The veneered plywood top of a side table has one free edge, at the front, where its core shows. Please design the piece that covers it.

Take the middle of that cut edge, at the upper surface, as datum. The board is 12 mm thick and 430 mm wide. Rails stand 215.5 mm to each side, and a 0.5 mm gap is wanted there. The rails' grooves start 3.5 mm in front of the cut edge and must be hidden too. In front is the opening for magazines, so stay within 8 mm.

Hands and magazines rub past this edge daily, and lamps or books may rest on it. The board's face is rosewood veneer, oiled, and the owner may sand and re-oil it. Cost matters. 200 a year.

Veneer tape would hide the core but wear through where magazines rub, and would leave the grooves in view. A solid strip does both jobs.

It is rosewood, to match the face, and 5 mm deep. That reaches 1.5 mm past the start of the rails' grooves, leaves wood to sand, and takes little from the opening. The strip is 430 mm long, which gives the 0.5 mm gap at each rail, and 12 mm high like the board. The grain runs along its length, so humidity hardly changes the gaps.

Both long front edges have a 1 mm bevel, so they neither splinter nor catch paper. The rear face stays square and bare for glue.

So small a section can be ripped from offcuts, planed, bevelled and sawn to length, which keeps dear timber out of the cost.

The model, in OpenSCAD:

```openscad
// Lipping. The origin is in the upper face, at mid-length and mid-depth: 2.5 mm in front of the board's cut edge. The front is -y.

$fn = 96;

WIDTH = 485;
LEG = 30;
RAIL_T = 24;
CORNER = (WIDTH - LEG) / 2;  // middle of the table to the middle of a leg or rail
INNER = CORNER - RAIL_T / 2;
TOP_T = 12;
REVEAL = 0.5;  // dark line between top and rails; it takes up their errors, so that the rails close up against the legs
TOP_EDGE = INNER - REVEAL;
LIPPING = 5;
LIPPING_BEVEL = 1;

module lipping() {
    rotate([90, 0, 90])
        linear_extrude(height = 2 * TOP_EDGE, center = true)
            polygon([
                [-LIPPING / 2 + LIPPING_BEVEL, -TOP_T],
                [LIPPING / 2, -TOP_T],
                [LIPPING / 2, 0],
                [-LIPPING / 2 + LIPPING_BEVEL, 0],
                [-LIPPING / 2, -LIPPING_BEVEL],
                [-LIPPING / 2, -TOP_T + LIPPING_BEVEL]
            ]);
}

lipping();
```
